This short link carries a robot finger's tip, and the cord that closes the finger ends in it. Datum: its hinge axis, z toward the tip, y toward the grip.

- Previous link: a fork 6.6 mm wide at the axis and 7.1 mm behind it, with a 2.98 mm steel screw shoulder. Its cheeks are rounded to 6.8 mm about the axis and slope by 15° at the back. Travel 0 to 90°.
- Cord: 0.8 mm, in the middle plane, drawn with 170 N at most, where its spool's clutch slips. This joint must close last, so the cord's lever should be under 3.7 mm when straight. The cord must be easy to tie anew.
- Spring: 4 mm across, at y -5.2, hooked on a 1.5 × 6 mm pin at z 4.
- Tip cap: glued on at z 9.5. Its pocket is 8.2 × 7.2 mm, centred on y -2.4 and 4.8 mm deep, with a 6.2 mm slot open toward the grip.
- 160 a year.

To close last, the joint gets the shortest lever there is: the cord lies straight on the hinge screw's shoulder, in a 1.8 mm slit of the eye. That makes 1.9 mm. The cord bends tightly there, which costs it some life. Past the hinge it enters a way 1.6 mm high over a mouth rounded to 1 mm.

The slit leaves 4.4 mm of the 6.2 mm eye to press on the screw: 170 N / (3 × 4.4) = 13 MPa with the finger straight, which nylon stands.

The link is sintered in PA12 on its side, and its bore and pin holes are finished in a jig. An 8 × 7 mm spigot, 4.5 mm high, fits the cap with 0.1 mm all round for glue. In front of it two lugs hold a 1.5 mm cross pin. The cord is tied round that pin, in the cap's open slot, so it can be renewed with the cap in place.

The model, in build123d:

```python
"""End segment."""

import functools
import math
from build123d import *

GAP = 0.3  # running gap between printed faces
SIDE_GAP = 0.2  # beside a tongue
SKIM = 0.02
FAR = 20  # a cutter's reach past a digit
HIGH = (Align.CENTER, Align.CENTER, Align.MAX)
END_L = 9.5
DIGIT_N = (2.3, 2.8)  # fullness of a digit's section: back, gripping side
END_ROWS = [(-4, 6.6, -8.6, 6), (END_L, 6.6, -8.6, 6)]
SPIGOT_W, SPIGOT_D, SPIGOT_H, SPIGOT_Y, GLUE_GAP = 8, 7, 4.5, -2.4, 0.1  # carries the cap
TIE_L, TIE_FRONT, TIE_Y, TIE_Z = 6, 5.3, 2, 2.6  # the cord is tied round a pin between two lugs, in a window of the cap
END_JOINT = (6.7, 0, 5.4, -4.6, 3.8, 7.4)
CHEEK_R, CHEEK_SLOPE = 6.8, 15
EYE_R, EYE_W = 3.3, 6.2  # the tongue's bearing
PIVOT_BORE = 3.02
CORD_D, CORD_WAY, MOUTH_R = 0.8, 1.6, 1  # braided polyethylene, 900 N; its way in an end segment, where it doesn't slide, and that way's rounded mouth
WAY_W = 2.4
SPRING_WAY = 4.6
SPRING_Y = -5.2
ANCHOR_D = 1.5
END_ANCHOR_Z = 4
PEEP_D, PEEP_Z = 1.2, 1.5  # over the last spring
HOOK = 1


def facing(at, way):
    """A place at a point, with its z along a direction."""
    return Plane(at, z_dir=way).location


def bore(place, d, depth, above=0):
    """A flat-bottomed hole in the part being built, down from a place."""
    with Locations(place * Pos(0, 0, above)):
        Cylinder(d / 2, depth + above, align=HIGH, mode=Mode.SUBTRACT)


def channel(start, end, d, past=0):
    """A straight round way between two points."""
    start, end = Vector(start), Vector(end)
    bore(facing(start, start - end), d, (end - start).length + past, past)


def eased(rows, count):
    """Rows at even steps, on curves that pass through the given ones and never overshoot them."""
    steps = [math.hypot(b[0] - a[0], max(abs(v - u) for u, v in zip(a[1:], b[1:]))) for a, b in zip(rows, rows[1:])]
    rates = [[(v - u) / h for u, v in zip(a, b)] for a, b, h in zip(rows, rows[1:], steps)]
    slopes = [rates[0], *([2 * p * q / (p + q) if p * q > 0 else 0 for p, q in zip(a, b)] for a, b in zip(rates, rates[1:])), rates[-1]]
    out = []
    for i in range(count):
        s, k = i * sum(steps) / (count - 1), 0
        while k < len(steps) - 1 and s > steps[k]:
            s, k = s - steps[k], k + 1
        t, h = s / steps[k], steps[k]
        out.append([(1 + 2 * t) * (1 - t) ** 2 * a + t * (1 - t) ** 2 * h * p + t * t * (3 - 2 * t) * b + t * t * (t - 1) * h * q for a, b, p, q in zip(rows[k], rows[k + 1], slopes[k], slopes[k + 1])])
    return out


def oval(z, x0, x1, y0, y1, n=2.1, n_front=None):
    """A closed section at height z. n: 2 an ellipse, 3 full."""
    points = []
    for k in range(24):
        c, s = math.cos(math.radians(15 * k + 97.5)), math.sin(math.radians(15 * k + 97.5))
        power = n_front if n_front and s > 0 else n
        r = (abs(c) ** power + abs(s) ** power) ** (-1 / power)
        points.append(Vector((x0 + x1 + (x1 - x0) * r * c) / 2, (y0 + y1 + (y1 - y0) * r * s) / 2, z))
    return Wire([Edge.make_spline(points, periodic=True, parameters=list(range(25)))])


def skin(rows, wall=0, count=16):
    """A smooth solid through rows of ovals, or the room inside its wall."""
    return Solid.make_loft([oval(z, x0 + wall, x1 - wall, y0 + wall, y1 - wall, *n) for z, x0, x1, y0, y1, *n in eased(rows, count)])


def digit_skin(rows, count=10):
    return skin([(z, -half, half, back, front, *DIGIT_N) for z, half, back, front in rows], count=count if len(rows) > 2 else 2)


def block(x0, x1, y0, y1, z0, z1):
    return Solid.make_box(x1 - x0, y1 - y0, z1 - z0, Plane((x0, y0, z0)))


def across(outline, width, radius=0, mode=Mode.ADD):
    """An outline in y and z, with a circle about the hinge added or cut, drawn out along x."""
    with BuildPart() as prism:
        with BuildSketch(Plane.YZ) as shape:
            Polygon(*outline, align=None)
            if radius:
                Circle(radius, mode=mode)
        extrude(shape.sketch, amount=width / 2, both=True)
    return prism.part


MITRE = GAP * math.sqrt(2)  # the faces that meet at a quarter turn stand back by this
HINGE = facing((0, 0, 0), (-1, 0, 0))


def cheek(radius, mitre):
    """Side view of a fork's cheek: round toward the grip, a slope toward the back."""
    a = math.radians(CHEEK_SLOPE)
    return [(-FAR, -FAR), (FAR, -FAR), (FAR, mitre - FAR + 1), (1, mitre), (0, 0), (-radius * math.sin(a), radius * math.cos(a)), (-FAR, radius / math.cos(a) - FAR * math.tan(a))]


@functools.cache
def tongue_waste(joint):
    """What is cut from a segment's near end to leave its tongue and eye."""
    width, heel = joint[:2]
    tongue = [(-FAR, heel), (heel - MITRE, heel), (FAR, FAR + MITRE), (-FAR, FAR + MITRE)]
    with BuildPart() as waste:
        add(across(cheek(CHEEK_R + GAP, 0), 2 * FAR, CHEEK_R + GAP))
        add(across([(-MITRE, 0), (0, -FAR), (FAR, -FAR), (FAR, FAR + MITRE)], 2 * FAR))
        add(across(tongue, width, EYE_R + SIDE_GAP, Mode.SUBTRACT), mode=Mode.SUBTRACT)
        add(across(tongue, EYE_W, EYE_R), mode=Mode.SUBTRACT)
    return waste.part


def anchor(z):
    """The place of a spring's cross pin."""
    return Pos(0, SPRING_Y, z) * HINGE


def tie(length):
    """The place of the pin that the cord is tied round."""
    return Pos(0, TIE_Y, length + TIE_Z) * HINGE


stock = SKIM
rows = END_ROWS
length = END_L
stock = stock

slit, roof = CORD_WAY + SIDE_GAP, (CORD_D + CORD_WAY) / 2
with BuildPart() as link:
    add(digit_skin(rows))
    with BuildSketch(Plane.XY.offset(length)):
        with Locations((0, SPIGOT_Y)):
            RectangleRounded(SPIGOT_W, SPIGOT_D, 2)
    extrude(amount=SPIGOT_H)
    chamfer(link.faces().sort_by(Axis.Z)[-1].edges(), 0.5)
    add(block(-TIE_L / 2, TIE_L / 2, SPIGOT_Y, TIE_FRONT, length, length + SPIGOT_H))
    add(block(-WAY_W / 2, WAY_W / 2, -CORD_D, FAR, length, FAR), mode=Mode.SUBTRACT)
    bore(tie(length), ANCHOR_D - stock, TIE_L, TIE_L)
    add(tongue_waste(END_JOINT), mode=Mode.SUBTRACT)
    bore(HINGE, PIVOT_BORE - stock, EYE_W, EYE_W)
    channel((0, SPRING_Y, -EYE_R), (0, SPRING_Y, END_ANCHOR_Z + HOOK), SPRING_WAY - SIDE_GAP, 0.5)
    bore(anchor(END_ANCHOR_Z), ANCHOR_D - stock, END_JOINT[0] / 2 + 1, END_JOINT[0] / 2 + 1)
    channel((0, SPRING_Y, PEEP_Z), (0, -FAR, PEEP_Z), PEEP_D)
    add(block(-slit / 2, slit / 2, 0, FAR, -FAR, EYE_R + GLUE_GAP), mode=Mode.SUBTRACT)
    add(block(-slit / 2, slit / 2, roof - CORD_WAY, roof, 0, length + 0.5), mode=Mode.SUBTRACT)
    corner = [(-MOUTH_R, -MOUTH_R), (0, -MOUTH_R), (0, 0), (-MOUTH_R, 0)]
    add(Pos(0, roof + MOUTH_R, EYE_R + GLUE_GAP + MOUTH_R) * across(corner, slit, MOUTH_R, Mode.SUBTRACT), mode=Mode.SUBTRACT)

result = link.part
```
